When the operator sets a saw's mitre angle by hand, the carrier rolls on one castor along an arc track.

- Roll on a flat steel track, 98 mm wide, at a mean radius of 408 mm from the mitre axis, through 60°.
- Carry up to 3 kN, the whole weight of bow and carrier, standing or rolling.
- Fit between track and fork plate, which are 33 mm apart, and between two cheeks 40 mm apart.
- Turn on a fixed steel pin of 12 mm diameter. The pin's height in the fork follows from the castor.
- Take two bronze bushes, 12 mm inside, 14 mm outside and 15 mm long.
- Roll easily: the bow is pushed by hand.
- Cutting fluid and fine chips are present.
- 150 castors a year.

A plain steel roller is enough for a slow move by hand. I turn it from C45 bar, 30 mm in diameter and 39 mm long, and blacken it.

The diameter is nearly all that the 33 mm gap allows; 3 mm stays free under the fork plate. A large roller on a thin pin also rolls easily: the bushes' friction acts at 6 mm and the push at 15 mm, so only 40% of it is felt at the track.

The length leaves 0.5 mm to each cheek. About 37 mm of it bears, which gives a contact pressure of 0.418 x √(3,000 x 210,000 / (37 x 15)) = 445 N/mm². That is why I choose C45 over mild steel.

The bore is reamed to 13.96 mm, so the bushes press in by 0.04 mm. That closes their own bores to about 11.96 mm, too tight for the pin, so once pressed in they are reamed to 12.05 mm. One sits flush at each end, and together they see 3,000 / (12 x 30) = 8 N/mm². The ends are chamfered 1 mm.

The model, in build123d:

```python
"""Castor."""

import math
from build123d import *

CASTOR_D = 30
CASTOR_L = 39
CASTOR_BUSH = (14, 15)
BUSH_PRESS = 0.04


def sketch(points):
    """A face through corners (x, y) or (x, y, radius)."""
    spots, runs = [Vector(*p[:2]) for p in points], []
    for k, p in enumerate(points):
        here, r = spots[k], p[2] if len(p) > 2 else 0
        a, b = (spots[k - 1] - here).normalized(), (spots[(k + 1) % len(spots)] - here).normalized()
        half = math.radians(a.get_angle(b)) / 2
        runs.append([here + a * r / math.tan(half), here + (a + b).normalized() * (r / math.sin(half) - r), here + b * r / math.tan(half)] if r else [here])
    edges = []
    for run, following in zip(runs, runs[1:] + runs[:1]):
        if len(run) > 1:
            edges.append(Edge.make_three_point_arc(*run))
        if (following[0] - run[-1]).length > 1e-6:
            edges.append(Edge.make_line(run[-1], following[0]))
    return Face(Wire(edges))


def turn(profile, mode=Mode.ADD):
    """Revolves an outline in (radius, z) about z."""
    revolve(Plane.XZ * sketch(profile), Axis.Z, mode=mode)


def stepped(z, steps, lead):
    """A profile in (radius, z) from z upward, steps as (diameter, z at its end), with a lead-in at both ends."""
    profile = []
    for d, end in steps:
        profile += [(d / 2, z), (d / 2, end)]
        z = end
    (r0, z0), (r1, z1) = profile[0], profile[-1]
    return [(r0 - lead, z0), (r0, z0 + abs(lead)), *profile[1:-1], (r1, z1 - abs(lead)), (r1 - lead, z1)]


def shaft(z, steps, lead=1, mode=Mode.ADD):
    turn([(0, z), *stepped(z, steps, lead), (0, steps[-1][1])], mode)


def holes(d, places=((0, 0),)):
    """Through holes along z."""
    with Locations(*places):
        Hole(d / 2)


with BuildPart() as castor:
    shaft(-CASTOR_L / 2, [(CASTOR_D, CASTOR_L / 2)])
    holes(CASTOR_BUSH[0] - BUSH_PRESS)

result = castor.part
```
